The sweeping roller of a floor robot needs an end piece that takes its drive. Measure from the inner face of the housing's end wall, into the housing.

The drive shaft shows a round shoulder of 7.9 mm at 0.3 mm. From there a 6.2 mm square with 1.2 mm corner radii runs 4 mm straight, then tapers for 2 mm. The roller's core, 19 mm across and 24 mm over the seats of its two rubber blades, begins at 3.1 mm. It has a socket 4 mm deep, 14.6 mm round with two flats 13.4 mm apart, and is hollow behind it. The housing leaves a radius of 20.8 mm.

The torque is 0.05 N m, or 0.2 when hair jams the roller, at 1,125 rpm. To clean it, users tilt the roller's far end down and draw it off the square, without tools. 100,000 a year.

Tilting the roller off its square decides the shape. The square hole is 6.65 mm at its inner end and about 6.5 at the mouth, so the 6.2 mm shaft has room to lean. It runs right through the piece, 6.4 mm.

A hub 10 mm across faces the drive's shoulder with 0.3 mm of play. The 25 mm flange that covers the core's end stands 1 mm back from the hub's face. It so has 1.6 mm to the end wall, where a flush flange would have 0.6 and touch sooner as the roller tilts.

The plug repeats the core's socket, 0.2 mm larger, and is pressed in for good. Its two flats carry the torque, so the joint doesn't rely on friction. The last millimetre is tapered by 20° to start it. I mould it in acetal, which slides well on the shaft and isn't harmed by water.

CAD program (build123d, mm):

```python
"""Roller drive end. z = 0 is the hub's face, 0.6 mm from the housing's end wall; z points toward that wall."""

from functools import cache
from build123d import *

DRAFT = 0.6
CRUSH = 0.2
ROLLER_HALF = 70
CORE_D = 19
CORE_BORE = 14.6
END_HUB = 1
END_FLANGE = 1.5
ROLLER_STUB = 6.2
ROLLER_STUB_R = 1.2
ROLLER_TILT_PLAY = 0.45
CUT = Mode.SUBTRACT


def pads(places, w, h, r=0):
    with BuildSketch() as s:
        with Locations(*places):
            RectangleRounded(w, h, r) if r else Rectangle(w, h)
    return s.sketch


def discs(places, d):
    with BuildSketch() as s:
        with Locations(*[tuple(p) for p in places]):
            Circle(d / 2)
    return s.sketch


def disc(d, x=0, y=0):
    return discs([(x, y)], d)


def drafted(outline, z0, z1, draft=DRAFT, at=Plane.XY):
    """Solids of an outline from z0 to z1 on a plane, which narrow toward z1 by the draft."""
    way, solids = Vector(0, 0, 1 if z1 > z0 else -1), []
    for face in outline.faces():
        solid = Solid.extrude(face.moved(Location((0, 0, z0))), way * abs(z1 - z0))
        if draft:
            solid = solid.draft([f for f in solid.faces() if abs(f.normal_at().Z) < 0.5], Plane((0, 0, z0), z_dir=way), draft)
        solids.append(solid.moved(at.location))
    return solids


def pad(outline, z0, z1, draft=DRAFT, at=Plane.XY):
    add(drafted(outline, z0, z1, draft, at))


def pocket(outline, z0, z1, draft=DRAFT, at=Plane.XY):
    add(drafted(outline, z0, z1, draft, at), mode=CUT)


CORE_HALF = ROLLER_HALF - END_HUB - END_FLANGE


def core_socket(grow=0):
    """Round, with two flats that carry the torque."""
    return disc(CORE_BORE + grow) & pads([(0, 0)], 2 * CORE_BORE, CORE_BORE - 1.2 + grow)


END_Z = CORE_HALF - ROLLER_HALF
END_FOOT = END_Z - 3.9


def roller_end():
    """The flange stands back from the hub, so that the roller can be tilted out of its housing."""
    pad(disc(10), -END_HUB, 0)
    pad(disc(CORE_D + 6), -END_HUB, END_Z)
    pad(core_socket(CRUSH), END_Z, END_FOOT + 1, 0)
    pad(core_socket(CRUSH), END_FOOT + 1, END_FOOT, 20)


@cache
def make_roller_drive_end():
    with BuildPart() as p:
        roller_end()
        pocket(pads([(0, 0)], ROLLER_STUB + ROLLER_TILT_PLAY, ROLLER_STUB + ROLLER_TILT_PLAY, ROLLER_STUB_R), END_FOOT, 0)
    return p.part


result = make_roller_drive_end()
```
